This is the steel-framed floor robot's front skin: it carries the contact strips, lets the sensors look out and keeps feet from the castors. 300 a year.

Heights are from the floor, lengths forward from the rear axle. The 5 mm chassis plate has its top at 240. Its edge tapers from half width 415 at 668 to 345 at 880, with corners of radius 180. The skin is welded to this edge.

Glued-on strips need a backing at 130 to 170 round the nose, and at 40 to 80 across 410 in front. Their leads pass at 190 each side, height 150, and at 190 right, height 60.

Four M18 sensors sit at 100 and 195 each side, height 213. A scanner 38 behind the front looks out level at 185, over 140 degrees. Four 14 mm beams, dipping 18 degrees, cross at height 206: one at 150 each side, and one through each corner, 22 degrees outward.

The drive may push the lower strip with 960 N.

Everything here is one skin round the chassis's edge, so I make it from one strip of 3 mm S235. It is cut flat with its openings, and the corners are rolled to 180 inside to lie against the plate. The holes for the two corner beams are drilled after rolling, so that they point the right way.

The band runs from 130 up to 240, flush with the chassis's top. In front an apron 410 wide drops to 40 and backs the lower strip. A push of 960 N at the strip's middle, 70 below the band, bends the apron's root with 67 N·m; over 410 × 3 mm that is 109 MPa.

The scanner's slot is 260 × 20: at the skin's outer face, 41 mm from the scanner, 140 degrees need 225. It weakens the flat front above the apron: the 85 mm left flat at each side would yield under the 120 N·m there. The curved corners have to carry much of it, which I want tested. The beams get 22 mm windows, the sensors 18.5 holes and the leads 14.

CAD program (FreeCAD, mm):

```python
"""Bumper band. Its origin lies on the robot's middle line, 668 ahead of the rear axle and 130 above the floor."""

import math
import FreeCAD as App
import Part
from FreeCAD import Vector

CHASSIS_Z, CHASSIS_T = 240, 5  # top of the chassis plate
UNDER_Z = CHASSIS_Z - CHASSIS_T
FRAME_X = 415
FRAME_NOSE_X, FRAME_NOSE_Y, FRAME_NOSE_R = 345, 880, 180
BAND_T, BAND_Y, BAND_Z = 3, 668, 130
EDGE, TOE_X, TOE_Z = (25, 40), 205, 40  # depth and height of the contact edges; the apron that keeps feet from the casters
SCAN_WINDOW, SCAN_Z = (260, 20, 8), 185
NOSE_TAPER = math.atan2(FRAME_X - FRAME_NOSE_X, FRAME_NOSE_Y - BAND_Y)
NOSE_CENTRE = (FRAME_NOSE_X - FRAME_NOSE_R * math.tan(math.pi / 4 - NOSE_TAPER / 2), FRAME_NOSE_Y - FRAME_NOSE_R)  # of the bumper's corner
DROP_DIP, DROP_EYE, DROP_BACK, DROP_WINDOW_D = 18, 19, 30, 22  # the beam's dip; how far it starts under the chassis and behind the bumper
DROP_RAYS = [(150, NOSE_CENTRE[1], 0), (*NOSE_CENTRE, 22)]  # x, y, and the turn outward from straight ahead
SONAR_HOLE = 18.5
SONAR_NOSE = [(100, 213), (195, 213)]
EDGE_LEADS = [(190, z + EDGE[1] / 2) for z in (BAND_Z, TOE_Z)]


def both(points):
    """Points of the right side, then their twins on the left."""
    return [(side * p[0], *p[1:]) for side in (1, -1) for p in points]


def bore(point, way, d, depth):
    """A cylinder for a hole, reaching depth to each side of its place."""
    return Part.makeCylinder(d / 2, 2 * depth, point - way * depth, way)


FORE = Vector(0, 1, 0)


def bumper_line(out):
    """The chassis's tapered nose, so far outside it."""
    r = FRAME_NOSE_R + out
    half = [Vector(FRAME_X + out * math.cos(NOSE_TAPER), out * math.sin(NOSE_TAPER), 0)]
    for angle in (NOSE_TAPER, (NOSE_TAPER + math.pi / 2) / 2, math.pi / 2):
        half.append(Vector(NOSE_CENTRE[0] + r * math.cos(angle), NOSE_CENTRE[1] - BAND_Y + r * math.sin(angle), 0))
    return half + [Vector(-p.x, p.y, 0) for p in reversed(half)]


def line_edges(p):
    """The straights and round corners through the points of a bumper line."""
    return [
        Part.makeLine(p[0], p[1]),
        Part.Arc(p[1], p[2], p[3]).toShape(),
        Part.makeLine(p[3], p[4]),
        Part.Arc(p[4], p[5], p[6]).toShape(),
        Part.makeLine(p[6], p[7]),
    ]


def make_bumper_band():
    nose = FRAME_NOSE_Y - BAND_Y

    near, far = bumper_line(0), bumper_line(BAND_T)
    edges = [
        *line_edges(far),
        Part.makeLine(far[-1], near[-1]),
        *line_edges(near[::-1]),
        Part.makeLine(near[0], far[0]),
    ]
    band = Part.Face(Part.Wire(edges)).extrude(Vector(0, 0, CHASSIS_Z - BAND_Z))

    drop = BAND_Z - TOE_Z
    apron = Part.makeBox(2 * TOE_X, BAND_T, drop, Vector(-TOE_X, nose, -drop))
    corners = [e for e in apron.Edges if abs(e.Length - BAND_T) < 1e-6 and e.CenterOfMass.z < -drop / 2]
    apron = apron.makeFillet(5, corners)
    band = band.fuse(apron).removeSplitter()

    w, h, r = SCAN_WINDOW
    window = Part.makeBox(w, 10, h, Vector(-w / 2, nose - 5, SCAN_Z - BAND_Z - h / 2))
    window = window.makeFillet(r, [e for e in window.Edges if abs(e.Length - 10) < 1e-6])
    cutters = [window]

    drop_z = UNDER_Z - BAND_Z - DROP_EYE - DROP_BACK * math.tan(math.radians(DROP_DIP))
    for x, y, turn in DROP_RAYS:
        for side in (1, -1):
            angle = math.radians(side * turn)
            way = Vector(math.sin(angle), math.cos(angle), 0)
            point = Vector(side * x, y - BAND_Y, drop_z) + way * (FRAME_NOSE_R + BAND_T)
            cutters.append(bore(point, way, DROP_WINDOW_D, 6))

    for x, z in both(SONAR_NOSE):
        cutters.append(bore(Vector(x, nose, z - BAND_Z), FORE, SONAR_HOLE, 5))
    for x, z in both(EDGE_LEADS[:1]) + EDGE_LEADS[1:]:
        cutters.append(bore(Vector(x, nose, z - BAND_Z), FORE, 14, 5))

    return band.cut(cutters)


result = make_bumper_band()
Part.show(result)
```
